- Holds two cable runs on a robot's cross carriage: the moving end of an energy chain, and the lower end of a loop that feeds the lifting column.
- Datum: axis of the column's ball screw, on the saddle's top; x right, y back.
- The saddle ends at y = 94. It has M4 threads at (3, 68) and (17, 68).
- Chain end: underside at height 85, screw holes at (40, 136) and (60, 136). The chain is 31 mm wide and 21 mm high, and runs off to the right, under the loop clamp.
- Loop clamp: cables of 9.7 and 13 mm, 14 mm apart, are pressed from the right at x = 100. The clamp's centre is at y = 123, height 136, and the cables leave forward, 30° downward. The cap is 46 × 16 mm, with screws 36 mm apart.
- The column moves up and down as far back as y = 49. Its motor comes down to height 156 over x = −30 to 50, y = 57 to 118.
- Allow 20 N from each cable run.
- Yearly need: 12.

Two cable ends at different heights and angles would need several brackets if bent or milled. Printed in PA12, they become one piece without a mould.

A 16 mm thick foot starts at y = 58, 9 mm behind the column, and takes the two M4 screws. From it a leg of 32 × 18 mm rises inside the saddle's edge, then slopes back to a 9 mm shelf at height 85. With 20 N pulling forward at the chain's mid-height of 95.5 and 20 N at the loop, the leg's root sees (20 × 95.5 + 20 × 136) / (32 × 18² / 6) = 2.7 MPa.

The loop's seat stands on a 10 mm cheek from x = 82 outward, so the motor can come down beside it. The seat is tilted by 30°, so the cables leave without a kink. Its grooves are 0.3 mm tight. The chain and cap screws form their own threads in 2.3 mm holes.

The model, in FreeCAD:

```python
"""Chain arm. Its shelf carries the Y chain's moving end, and its cheek the loop's lower clamp. The origin is on the saddle, on the ball screw's axis."""

import FreeCAD as App
import Part
from FreeCAD import Vector

UP = Vector(0, 0, 1)
RIGHT = Vector(1, 0, 0)
BACK = Vector(0, 1, 0)
CLEAR = {2.5: 2.9, 3: 3.4, 4: 4.5, 5: 5.5, 6: 6.6}
PILOT_HOLE = 2.3  # for 2.9 thread-forming screws


def row(count, pitch, middle=0):
    return [middle + (k - (count - 1) / 2) * pitch for k in range(count)]


MOTOR_CABLE = 9.7
CONDUIT = 13
SQUEEZE = 0.3
CHAIN_H = 21
LINK_SCREWS = row(2, 20)
Y_CHAIN_R = 70
BLOCK_H = 24
WEB_TOP = 17
BLOCK_TOP = WEB_TOP + BLOCK_H
BRIDGE_Z = 875
Y_TROUGH = (40, 20, 2)
Y_TROUGH_Y = 136
Y_CHAIN_Z = BRIDGE_Z + Y_TROUGH[2] + CHAIN_H / 2 + 2 * Y_CHAIN_R
Y_LINK_X = 50
SADDLE_W = 188
SADDLE_T = 16
SADDLE_Z = BRIDGE_Z + BLOCK_TOP
SADDLE_TOP = SADDLE_Z + SADDLE_T
ARM_FOOT, ARM_SCREWS = 16, [(x, 68) for x in row(2, 14, 10)]
LOOP_IN = (100, 123, 136)
LOOP_TILT = 30
LOOP_WAYS, LOOP_CLAMP, LOOP_CLAMP_SCREWS = list(zip(row(2, 14), (MOTOR_CABLE, CONDUIT))), (46, 16, 9), row(2, 36)


def holes(spots, way, d, depth):
    return [Part.makeCylinder(d / 2, depth, Vector(*p), way * -1) for p in spots]


def block(xs, ys, zs):
    size = [max(v) - min(v) for v in (xs, ys, zs)]
    return Part.makeBox(*size, Vector(min(xs), min(ys), min(zs)))


def slab(place, w, h, r, depth):
    """A plate w high and h wide, with rounded corners, that reaches depth behind its place."""
    plate = Part.makeBox(depth, h, w, Vector(-depth, -h / 2, -w / 2))
    corners = [e for e in plate.Edges if e.BoundBox.XLength > depth / 2]
    return plate.makeFillet(r, corners).transformed(place.toMatrix())


def prism(x, corners, depth):
    points = [Vector(x, y, z) for y, z in corners]
    outline = Part.makePolygon(points + points[:1])
    return Part.Face(outline).extrude(RIGHT * depth)


LOW_CLAMP = App.Placement(Vector(*LOOP_IN), App.Rotation(RIGHT, LOOP_TILT))


def loop_grooves(place):
    grooves = []
    for z, d in LOOP_WAYS:
        groove = Part.makeCylinder((d - SQUEEZE) / 2, LOOP_CLAMP[1], Vector(0, -LOOP_CLAMP[1] / 2, z), BACK)
        grooves.append(groove.transformed(place.toMatrix()))
    return grooves


def loop_seat(place):
    spots = [place.multVec(Vector(0, 0, z)) for z in LOOP_CLAMP_SCREWS]
    return loop_grooves(place) + holes(spots, RIGHT, PILOT_HOLE, 9)


shelf = Y_CHAIN_Z - CHAIN_H / 2 - SADDLE_TOP
arm = block((-4, 58), (58, SADDLE_W / 2), (0, ARM_FOOT))
arm = arm.multiFuse([
    prism(26, [(76, 0), (SADDLE_W / 2, 0), (SADDLE_W / 2, shelf - 45), (130, shelf - 9), (130, shelf), (76, shelf)], 32),
    block((26, 92), (104, 153), (shelf - 9, shelf)),
    prism(82, [(104, shelf), (119, shelf), (119, 110), (130, 116), (112, 150), (104, 148)], 10),
    slab(LOW_CLAMP, *LOOP_CLAMP[:2], 1, LOOP_IN[0] - 82),
]).removeSplitter()

cuts = loop_seat(LOW_CLAMP)
cuts += holes([(Y_LINK_X + x, Y_TROUGH_Y, shelf) for x in LINK_SCREWS], UP, PILOT_HOLE, 9)
cuts += holes([(x, y, ARM_FOOT) for x, y in ARM_SCREWS], UP, CLEAR[4], ARM_FOOT)
for tool in cuts:
    arm = arm.cut(tool)

result = arm.removeSplitter()
Part.show(result)
```
